Hands held under this part get a dose of disinfectant. It sits on the front of a robot's column, splits one feed into two outlets and houses two sensors.

Zero is the column's flat front, its centreline and the height of the feed.
- Feed: G1/8 connector from behind, at zero.
- Outlets: two G1/8 valves pointing down, 17 mm apart, 36 mm ahead, seated 14 mm below the feed.
- From 9 mm above the feed, the column's cap overhangs by 10 mm. The column is stiffened 23 mm below the feed.
- A tie plate, 46 mm wide, holds the part's top 64 mm above the feed.
- Camera module, 27.8 × 47.8 × 12 mm with 5.4 mm corner radii, looking forward, centred 37 mm up: lens 15 mm at 42, lamp 3 mm at 56, microphone 2 mm at 21.
- Palm sensor, 8 × 20 mm, looking down, 19 mm ahead and 9.5 mm to one side.
- Dilute chlorine or peroxide at 4 bar; the sensors stay dry.
- People may pull the nozzles with 50 N, 81 mm below the feed.
- 60 a year.

Chlorine and peroxide rule out aluminium for the wetted block, so I mill it from rigid PVC, 50 mm wide.

All ways are straight drillings. A 4 mm way runs forward from the feed and meets a 3.3 mm cross way, from which two 2.5 mm ways drop to the outlets. The cross way's open end takes an M4 plug. The liquid stays in the lowest part of the block.

The camera's pocket opens from behind, higher up, with 11 mm of solid PVC over the cross way. The palm sensor's bore rises into the same pocket and passes the feed way with a 3.5 mm wall between them.

The back steps forward by 10.5 mm to clear the cap. Below, an ear 6 mm thick is screwed to the column at its stiffened height; two M3 threads on top take the tie plate.

With both ends held, a 50 N pull loads the ear with 50 × 145/87 = 83 N. Over 9 mm that bends it with only 2.5 MPa.

CAD program (FreeCAD, mm):

```python
"""Spray head. A manifold with a G1/8 inlet at the back and two G1/8 outlets below; the sensors sit in dry bores of their own. Every wetted thread takes sealant.
Forward is -y and up is +z; the brief's zero lies at x = 0, y = -85, z = 1203."""

import FreeCAD as App
import Part
from FreeCAD import Vector

COLUMN_END = 85
CAP_ZS = (1212, 1222, 1256, 1266)
CAP_FLARE = 10
SPRAY_HALF, SPRAY_ZS, SPRAY_FRONT, SPRAY_EAR = 25, (1189, 1267), -134, (20.5, 1180)
STAY_W = 46
STAY_HEAD_SCREW = (18.5, -116)
PALM_AT = (9.5, -104)
PALM_D = 8
STEM_X = 8.5
STEM_Y = -121
INLET_Z = 1203
G18 = (9.728, 0.907)
SENSOR_Z, SENSOR_SPOTS = 1240, [(1259, 3), (1245, 15), (1224, 2)]  # lamp, lens, microphone: z and diameter
SIDES = (-1, 1)
CLEAR = {2: 2.4, 3: 3.4, 4: 4.5, 5: 5.5, 6: 6.6, 8: 9}
PITCH = {2: 0.4, 3: 0.5, 4: 0.7, 5: 0.8, 6: 1, 8: 1.25}

UP, DOWN = Vector(0, 0, 1), Vector(0, 0, -1)
FORWARD, BACK = Vector(0, -1, 0), Vector(0, 1, 0)
LEFT = Vector(-1, 0, 0)


def holes(shape, way, diameter, depth, spots):
    """Holes that start at the spots and go depth along way."""
    for spot in spots:
        shape = shape.cut(Part.makeCylinder(diameter / 2, depth, Vector(*spot), way))
    return shape


def blind(shape, way, diameter, depth, spots, core=None):
    """Drilled holes that end in the drill's point; core is the tap drill."""
    r = (core or diameter) / 2
    shape = holes(shape, way, diameter, depth, spots)
    for spot in spots:
        shape = shape.cut(Part.makeCone(r, 0, 0.6 * r, Vector(*spot) + way * depth, way))
    return shape


def tapped(shape, way, size, depth, spots):
    return blind(shape, way, size, depth, spots, size - PITCH[size])


def side_edges(shape, z):
    """The edges along y at height z, on both flanks."""
    return [e for e in shape.Edges
            if abs(e.CenterOfMass.z - z) < 1e-4 and abs(abs(e.CenterOfMass.x) - SPRAY_HALF) < 1e-4]


SENSOR_POCKET = (28, 48, 30)
SENSOR_POCKET_R = 5.5
SPRAY_BACK, SPRAY_STEP, SPRAY_EAR_T, SPRAY_CHAMFER = -COLUMN_END - CAP_FLARE - 0.5, CAP_ZS[0] - 2, 6, 1.5
INLET_WAY_D, WAY_D, CROSS_WAY, PLUG_DEPTH, STAY_TAP = 4, 2.5, SPRAY_HALF + STEM_X + 2, 7, 12

low, high = SPRAY_ZS
step, ear = SPRAY_STEP, -COLUMN_END - SPRAY_EAR_T
side = [(SPRAY_FRONT, low), (ear, low), (ear, SPRAY_EAR[1] - 6), (-COLUMN_END, SPRAY_EAR[1] - 6), (-COLUMN_END, step), (SPRAY_BACK, step), (SPRAY_BACK, high), (SPRAY_FRONT, high)]
profile = Part.makePolygon([Vector(-SPRAY_HALF, y, z) for y, z in side + side[:1]])
head = Part.Face(profile).extrude(Vector(2 * SPRAY_HALF, 0, 0))
head = head.makeFillet(4, side_edges(head, SPRAY_EAR[1] - 6))
head = head.makeFillet(SPRAY_HALF - STAY_W / 2, side_edges(head, high))
front_edges = [e for e in head.Edges
               if abs(e.CenterOfMass.y - SPRAY_FRONT) < 1e-4 and e.CenterOfMass.z > low + 1e-4]
head = head.makeChamfer(SPRAY_CHAMFER, front_edges)

width, height, depth = SENSOR_POCKET
pocket = Part.makeBox(width, depth, height, Vector(-width / 2, SPRAY_BACK - depth, SENSOR_Z - height / 2))
pocket = pocket.makeFillet(SENSOR_POCKET_R, [e for e in pocket.Edges if abs(e.Length - depth) < 1e-4])
head = head.cut(pocket)

head = holes(head, UP, PALM_D, SENSOR_Z - low, [(*PALM_AT, low)])
head = tapped(head, DOWN, 3, STAY_TAP, [(s * STAY_HEAD_SCREW[0], STAY_HEAD_SCREW[1], high) for s in SIDES])
for z, d in SENSOR_SPOTS:
    head = holes(head, BACK, d, 10, [(0, SPRAY_FRONT, z)])
head = holes(head, BACK, CLEAR[3], SPRAY_EAR_T, [(s * SPRAY_EAR[0], ear, SPRAY_EAR[1]) for s in SIDES])
outlets = [(s * STEM_X, STEM_Y, low) for s in SIDES]
head = blind(head, UP, G18[0], 8, outlets, 8.8)
head = blind(head, UP, WAY_D, INLET_Z + 2 - low, outlets)
inlet = [(0, -COLUMN_END, INLET_Z)]
head = blind(head, FORWARD, G18[0], 9, inlet, 8.8)
head = blind(head, FORWARD, INLET_WAY_D, 2 - COLUMN_END - STEM_Y, inlet)
cross = [(SPRAY_HALF, STEM_Y, INLET_Z)]
head = holes(head, LEFT, 4, PLUG_DEPTH, cross)  # the cross way is plugged
head = blind(head, LEFT, 3.3, CROSS_WAY, cross)

result = head.removeSplitter()
Part.show(result)
```
